Each corner of a rail cart has a bolted joint between the chassis and a separate wheel beam, and this plate closes the chassis side. It is welded to the end of an H beam, 120 x 120 mm with 10 mm flanges and an 8 mm web. Measured from the beam's centre line, the wheel bearing pushes up with 16.5 kN at 85 mm outboard and 195 mm beyond the joint face. The mating plate is 20 mm thick; its M12 x 35 screws are driven from the wheel beam's side, between the flanges of an equal H section. The axle must be squared at assembly and then stay put. The floor lies 130 mm below the centre line. 48 a year, left and right corners alike.

Two jobs are kept apart here: screws clamp, dowels locate. Four M12 threads on a 50 x 76 mm pattern sit between the flanges, clear of the web. The bearing's 16.5 kN x 195 mm = 3.2 kN m pulls about 14 kN in each lower screw, taken about the plate's top edge.

Screw friction alone shouldn't hold an alignment, so two 12 mm dowels carry the shear. They stand 80 mm outboard, only 5 mm from the bearing's plane, so the wheel load hardly twists the joint. They are 120 mm apart in height, and their holes are reamed through both plates once the axle is square.

That moves the plate off the beam's centre: 155 x 160 mm, with 20 mm from each dowel to the nearest edges. It is laser-cut from 20 mm S355, which gives the screws 15 mm of thread. Every hole goes right through, so one piece turned over serves all corners.

The model, in FreeCAD:

```python
"""Chassis joint plate."""

import FreeCAD as App
import Part
from FreeCAD import Vector

RAIL_H = 30
WHEEL_D = 200
AXLE_Z = RAIL_H + WHEEL_D / 2
BEAM_Y = 355
JOINT_T, JOINT_FROM, JOINT_TO, JOINT_LOW, JOINT_HIGH = 20, 300, 455, 40, 200
JOINT_SCREWS = (50, 76)  # across, high
DOWEL_D, DOWEL_Y, DOWEL_PITCH = 12, 435, 120
MOUTH = 0.5
SIDES = (-1, 1)


def fitted_hole(d, thickness):
    """The room of a bored hole through a plate on z = 0, with a lead-in at both mouths."""
    bore = Part.makeCylinder(d / 2, thickness)
    low = Part.makeCone(d / 2 + MOUTH, d / 2, MOUTH)
    high = Part.makeCone(d / 2, d / 2 + MOUTH, MOUTH, Vector(0, 0, thickness - MOUTH))
    return bore.multiFuse([low, high]).removeSplitter()


def dowel_holes():
    """In a joint plate, from the middle of the beam."""
    return [(DOWEL_Y - BEAM_Y, (JOINT_LOW + JOINT_HIGH + k * DOWEL_PITCH) / 2 - AXLE_Z) for k in SIDES]


def joint_screw_holes():
    return [(i * JOINT_SCREWS[0] / 2, k * JOINT_SCREWS[1] / 2) for i in SIDES for k in SIDES]


def joint_plate(hole):
    plate = Part.makeBox(JOINT_TO - JOINT_FROM, JOINT_HIGH - JOINT_LOW, JOINT_T,
                         Vector(JOINT_FROM - BEAM_Y, JOINT_LOW - AXLE_Z, 0))
    plate = plate.makeFillet(4, [e for e in plate.Edges if e.BoundBox.ZLength > JOINT_T / 2])
    for x, y in joint_screw_holes():
        plate = plate.cut(Part.makeCylinder(hole / 2, JOINT_T + 2, Vector(x, y, -1)))
    for x, y in dowel_holes():
        plate = plate.cut(fitted_hole(DOWEL_D, JOINT_T).translated(Vector(x, y, 0)))  # H7, reamed through both plates once the axle is square
    return plate.removeSplitter()


def make_chassis_joint_plate():
    return joint_plate(12)  # M12


result = make_chassis_joint_plate()
Part.show(result)
```
